The head of a lifting mast needs an anchor point for each of its two hoist ropes; 600 anchor points are made a year.

- It joins the underside of a steel beam, a square tube 50 mm wide with a 2.5 mm wall. The tube's corners are rounded by 4 mm, which leaves 42 mm flat.
- The rope hangs straight down, 36 mm behind the beam's rear face.
- The post's inner face stands 28 mm to one side of the rope's line.
- The rope ends in an M16 threaded anchor with 53 mm of thread. Nuts 24 mm across flats, above and below, level the two ropes.
- Pull: 1.3 kN in normal work. If the other rope is slack and the overload clutch slips, 6 kN.
- Indoor sites, mortar splashes.

The pull hangs 36 mm off the beam and 40 mm off its flat, where the side welds begin, so this is a short cantilever, and the 6 kN case sizes it: 6 kN x 40 mm = 240 N m. A plate 44 mm wide and 12 mm thick has 1,056 mm³ at the flat's edge, which gives 227 MPa, just under the 235 MPa yield of S235. At 10 mm it would be 327 MPa and start to yield.

The width leaves 6 mm to the post. Of the 108 mm length, 50 mm lies under the whole width of the beam, 42 mm of it on the flat for welding along both sides. The rest carries an 18 mm hole for the anchor, with 22 mm beyond its centre to seat the nut.

The plate is laser cut with its hole, the two free corners are rounded by 12 mm, and it is painted with the head.

The part in build123d (millimetres):

```python
"""Rope lug.

z = 0 on the plate's underside; its top meets the beam. y = 0 at the beam's front face, so the beam's rear face is at y = -50.
ROPE_Y and the winch's y, the first number of WINCH_AT, count from the beam's middle."""

from build123d import *

CLEAR = {3: 3.4, 4: 4.5, 5: 5.5, 6: 6.6, 8: 9, 10: 11, 12: 13, 16: 18}  # ISO 273 clearance holes
HEAD_H = 50
LUG = (44, 108, 12)
ANCHOR_M = 16
WINCH_AT = (-121, 300)
DRUM_D = 114
ROPE_D = 6
ROPE_Y = WINCH_AT[0] + (DRUM_D + ROPE_D) / 2

with BuildPart() as lug:
    with BuildSketch() as outline:
        Rectangle(*LUG[:2], align=(Align.CENTER, Align.MAX))
        fillet(outline.vertices().group_by(Axis.Y)[0], 12)
    extrude(amount=LUG[2])
    with Locations((0, ROPE_Y - HEAD_H / 2)):
        Hole(CLEAR[ANCHOR_M] / 2)

result = lug.part
```
